Three cords leave the core of a rolling robot through this cover, which closes the flat top of a hub block, a triangle 22.5 mm from its middle to each side. The triangle's corners are cut off 22 mm from the middle, and there the tabs of the core's plates rise past the top, as near as 20.6 mm to the middle. Measured from the middle of that top, M4 threads lie on a 16 mm radius at 30°, 150° and 270°, and the cords come up through 5 mm holes on a 16.5 mm radius at 90°, 210° and 330°, each to pass a ceramic eye with a 4 mm body, 3.6 mm long, under a 5.4 mm flange. A cord pulls with up to 55 N and leaves its eye leaning 45°, outward and to one side; slack springs may brush the cover, the core is open to dust, and eight pieces a year are enough.

The cover must hold three eyes against a sideways pull and give a slack spring little to catch on. Sintered PA12 does this without tooling.

The body is 3 mm thick. The eyes sit in 4.3 mm holes with glue, their flanges on the 3 mm face, and their bodies reach 0.6 mm into the block's wider holes. The cord's lean presses each eye outward and sideways in its hole; on the outer side 1.35 mm of nylon remains.

Round the screws three lobes rise another 0.8 mm. They stop short of the eyes, so the flanges keep a flat seat. The holes for the M4 screws are 4.5 mm. The lobes' top edges are rounded by 0.7 mm, so a spring slides off them.

The outline follows the block's sides, but its corners are cut 20 mm from the middle, which leaves 0.6 mm to the plates' tabs. A three-sided window with rounded corners leaves the centre open.

CAD program (OpenSCAD, mm):

```openscad
// Hub cap.

$fn = 96;

HUB_SIDE = 22.5;
HUB_SCREW_R = 16;
HUB_WINDOW = 8.5;  // middle to the window's sides
CAP_T = 3;
CAP_LOBE = 0.8;
CAP_BLEND = 0.7;
CAP_SIDE = 20;
GUIDE_R = 16.5;
GUIDE_D = 4;

eps = 0.01;

// side: middle to the triangle's sides
module triangle(side, rotation) {
    rotate(rotation) circle(r = 2 * side, $fn = 3);
}

module round_corners(r) {
    offset(r = r) offset(delta = -r) children();
}

module hub_outline(bay_side) {
    difference() {
        round_corners(2) intersection() {
            triangle(HUB_SIDE, 90);
            triangle(bay_side, 270);
        }
        round_corners(4.5) triangle(HUB_WINDOW, 90);
    }
}

// wide side outwards, along +x
module lobe_outline(width = 21, height = 11, angle = 65) {
    outer = width / 2;
    inner = outer - height / tan(angle);
    polygon([
        [height / 2, -outer],
        [height / 2, outer],
        [-height / 2, inner],
        [-height / 2, -inner]
    ]);
}

// the top edge is rounded by CAP_BLEND, the upright corners stay sharp
module lobe() {
    steps = 24;
    hull()
        for (i = [0 : steps]) {
            a = 90 * i / steps;
            linear_extrude(CAP_LOBE + eps - CAP_BLEND * (1 - sin(a)))
                offset(delta = -CAP_BLEND * (1 - cos(a)))
                    lobe_outline();
        }
}

module polar(radius, start) {
    for (i = [0 : 2])
        rotate(start + 120 * i) translate([radius, 0, 0]) children();
}

module hole(r) {
    translate([0, 0, -eps]) cylinder(r = r, h = CAP_T + CAP_LOBE + 2 * eps);
}

difference() {
    union() {
        linear_extrude(CAP_T) hub_outline(CAP_SIDE);
        translate([0, 0, CAP_T - eps]) polar(HUB_SCREW_R, 30) lobe();
    }
    polar(HUB_SCREW_R, 30) hole(2.25);
    polar(GUIDE_R, 90) hole(GUIDE_D / 2 + 0.15);
}
```
